Table tennis balls lie in a heap above a round well. This part turns in the well, takes single balls from the heap and pushes them round to a fixed guide, which peels them off into a duct. Heights count from the well's floor.

- Balls: 40.0 to 40.6 mm; their centres run on a 42 mm radius.
- Well: radius 64 mm at the floor, 65.4 at 50 mm up.
- Guide: reaches 19.5 mm up, under the rotor, and stays 18 mm or more from the axis.
- Hood over part of the well: underside 43 mm up at the rim, 41.3 near the middle; inner edge at radius 19.5.
- Drive: hexagon 12 mm across flats, from 19 to 25 mm up, with an M4 thread in its top; 0.95 N m at most. It turns counter-clockwise seen from above, and backs off a jam by 30° at most.
- Up to 80 balls a minute from at most 30 rpm.
- Three stirring springs of 1.4 mm wire: eyes of 2.3 mm radius at mid-wire, 46 mm up on an 11 mm radius, each held by a 2.9 mm screw. Each straight tail leaves forward, at 110° to the radius. The heap must not turn them.
- 10,000 a year.

At 30 rpm, 80 balls a minute take 2.7 balls a turn, so the rotor has three pockets and delivers 90.

Its top lies 40 mm above the floor, level with a 40 mm ball in the pocket. The largest ball stands 0.6 mm proud; so low a crown lifts a loose ball and does not ram it against the hood. The lobes' lower edge is 20.5 mm up: 1 mm over the guide, and just above the ball's centre. Only the hub hangs lower, to 19 mm; its radius of 8.5 mm keeps it clear of the guide.

Each pocket has 43 mm for the ball and 6 mm more ahead of it, so a ball can drop in while the rotor turns. Beyond a radius of about 50 mm the pushing wall is swept back. The lobes end at 60 mm, 4 mm or more from the well.

Acetal slides well on the balls and takes the drive's torque. The moulding is hollow, with walls of about 2.2 mm. A hexagon socket from below carries the torque, and one M4 screw, in a well from above, holds the rotor down.

On the central tower three jaws grip each spring: two beside its tail, one behind its eye. The screw then only holds it down.

The model, in build123d:

```python
"""Feed rotor, about the z axis; the well's floor lies at z = FLOOR_Z, not at 0."""

import math
from build123d import *

DRAFT = 0.6  # degrees, on deep walls and bosses
SLOPE = math.tan(math.radians(DRAFT))
PILOT_D = 2.3
PILOT_DEEP = 8.5
BALL_D = 40  # ITTF 40+ ball
BORE = 43  # the duct's bore, and the ball's room in a pocket
FLOOR_Z = 82
TRACK_R = 42
ROTOR_R, ROTOR_Z, ROTOR_SKIRT, POCKETS = 60, FLOOR_Z + BALL_D, 19.5, 3  # a 40 mm ball in its pocket is flush with the top, and the largest 0.6 mm proud, so neither rams a loose one
POCKET_LEAD, POCKET_HEEL, POCKET_SWEEP, LOBE_R = 6, 45, 55, 3  # room ahead of the ball; where the pushing wall is swept back, and by what angle
TOWER_R, TOWER_Z, HUB_D, HUB_WELL_D, HUB_WEB = 18, 128, 17, 12, 3
COUPLING_Z = 89
COUPLING_L = 18
COUPLING_HEX = 12
COUPLING_HEX_L = 6
HUB_SEAT = COUPLING_Z + COUPLING_L
SPRING_WIRE = 1.4
EYE_R = 2.3
EYE_CIRCLE, EYE_ANGLE, SPRING_TURN = 11, 5, 110  # where the first spring is screwed to the tower; its tail's angle to the radius
JAW_FROM, JAW_L, JAW_T, JAW_H = 5, 5, 2, 2.5  # two jaws flank each tail and one backs its eye, so that the heap can't turn the spring or push it off its screw


def polar(radius, angle, centre=(0, 0)):
    return centre[0] + radius * math.cos(math.radians(angle)), centre[1] + radius * math.sin(math.radians(angle))


def post(d, root, tip):
    """A drafted boss, or the core pin of a hole, along z; d is its diameter at the tip."""
    long = abs(tip - root)
    return Solid.make_cone(d / 2 + long * SLOPE, d / 2, long, Plane((0, 0, root), z_dir=(0, 0, tip - root)))


def pin(d, z0, z1):
    return Solid.make_cylinder(d / 2, abs(z1 - z0), Plane((0, 0, min(z0, z1))))


SPRING_SEATS = [Rot(0, 0, EYE_ANGLE + 120 * k) * Pos(EYE_CIRCLE, 0, TOWER_Z) * Rot(0, 0, SPRING_TURN) for k in range(3)]


def pocket_plan():
    """Open toward +x; the ball travels toward +y."""
    r = BORE / 2
    heel = POCKET_HEEL, -r
    with BuildSketch() as plan:
        Polygon((TRACK_R - r, -r), heel, polar(30, -POCKET_SWEEP, heel), (ROTOR_R + 5, r + POCKET_LEAD), (TRACK_R - r, r + POCKET_LEAD), align=None)
        fillet(plan.vertices().group_by(Axis.X)[1], LOBE_R)
        fillet(plan.vertices().group_by(Axis.X)[0], r)
    return plan.sketch


def rotor_plan(inset=0):
    with BuildSketch() as plan:
        Circle(ROTOR_R)
        with PolarLocations(0, POCKETS):
            add(pocket_plan(), mode=Mode.SUBTRACT)
        fillet(plan.vertices().filter_by(lambda v: math.hypot(v.X, v.Y) > ROTOR_R - 0.1), LOBE_R)
        if inset:
            offset(amount=-inset)
    return plan.sketch


def rotor_body(inset=0):
    """Lobes and tower, drawn in by inset."""
    foot = Plane.XY.offset(ROTOR_Z - ROTOR_SKIRT)
    with BuildPart() as body:
        extrude(foot * rotor_plan(inset), amount=ROTOR_SKIRT - inset)
        draft(body.faces().sort_by(Axis.Z)[1:-1], foot, 1)
        add(post(2 * (TOWER_R - inset - 0.3), ROTOR_Z - inset, TOWER_Z - inset))
    return body.part


mouth = HUB_SEAT - COUPLING_HEX_L
with BuildPart() as rotor:
    add(rotor_body())
    fillet(rotor.faces().sort_by(Axis.Z)[-1].edges(), 2)
    add(rotor_body(2.2), mode=Mode.SUBTRACT)
    add(post(HUB_D, TOWER_Z - 1, mouth))
    with BuildSketch(Plane.XY.offset(mouth)):  # socket for the coupling's hexagon
        RegularPolygon(COUPLING_HEX / 2 + 0.13, 6, major_radius=False)
    extrude(amount=COUPLING_HEX_L, taper=DRAFT, mode=Mode.SUBTRACT)
    add(post(HUB_WELL_D, TOWER_Z, HUB_SEAT + HUB_WEB), mode=Mode.SUBTRACT)
    add(pin(4.4, HUB_SEAT, HUB_SEAT + HUB_WEB), mode=Mode.SUBTRACT)
    with BuildSketch(*[Plane(seat).offset(-0.5) for seat in SPRING_SEATS]):  # jaws
        with Locations((JAW_FROM + JAW_L / 2, -EYE_R)), GridLocations(1, SPRING_WIRE + 0.1 + JAW_T, 1, 2):
            Rectangle(JAW_L, JAW_T)
        with Locations((-EYE_R - (SPRING_WIRE + 0.1 + JAW_T) / 2, 0)):
            Rectangle(JAW_T, JAW_L)
    extrude(amount=JAW_H + 0.5, taper=DRAFT)
    with Locations(*SPRING_SEATS):  # a boss under each spring's eye
        add(post(6, -1, -PILOT_DEEP))
        add(post(PILOT_D, 0, -PILOT_DEEP), mode=Mode.SUBTRACT)

result = rotor.part
```
